This cross beam carries the jib from which a man-riding carrier hangs.

- It fits between two upright aluminium posts, 76 mm square, inner faces 948 mm apart.
- The jib, 76 mm wide, lies across its top. The jib's centreline is 314 mm from the right post's face.
- Loads from the jib, downward: 6.7 kN in work, and 20 kN once if the safety rope catches the carrier.
- A 12 mm drive bracket is attached to one side, 46 mm from the left post, over a height of 152 mm. It brings up to 2.1 kN across the beam.
- It may not be wider than the posts.
- Outdoors, hanging from a bridge, so weight counts.
- Six a year.

The rare catch sets the size. With 20 kN at 314 mm from one post, the moment is 20,000 x 634 x 314 / 948 = 4.2 million N mm, taking the ends as free. Box tube 76 x 152 x 6.35 mm has 105,000 mm³, so it sees 40 MPa, and 13 in normal work. I allow 66 beside a weld in 6061-T6.

A 76 mm square tube with a 4.8 mm wall would see about 138 MPa and yield at the welds. Height is the cheap way to strength here, because the width is capped by the posts. The 152 mm side also gives the drive bracket its full seat.

The tube is sawn square to 948 mm and welded to both posts, which close its ends, so it has a 5 mm vent hole underneath.

CAD program (CadQuery, mm):

```python
"""Jib beam."""

import cadquery as cq

TUBE = 76
DEEP = (TUBE, 152, 6.35)
VENT = 5
VENT_AT = 60
PITCH = 1024  # between the posts' centres
SPAN = PITCH - TUBE

w, h, wall = DEEP
tube = (
    cq.Workplane("YZ")
    .rect(w, h)
    .rect(w - 2 * wall, h - 2 * wall)
    .extrude(SPAN)
)
vent = cq.Workplane("XY", origin=(VENT_AT, 0, -h / 2)).circle(VENT / 2).extrude(wall)

result = tube.cut(vent)
```
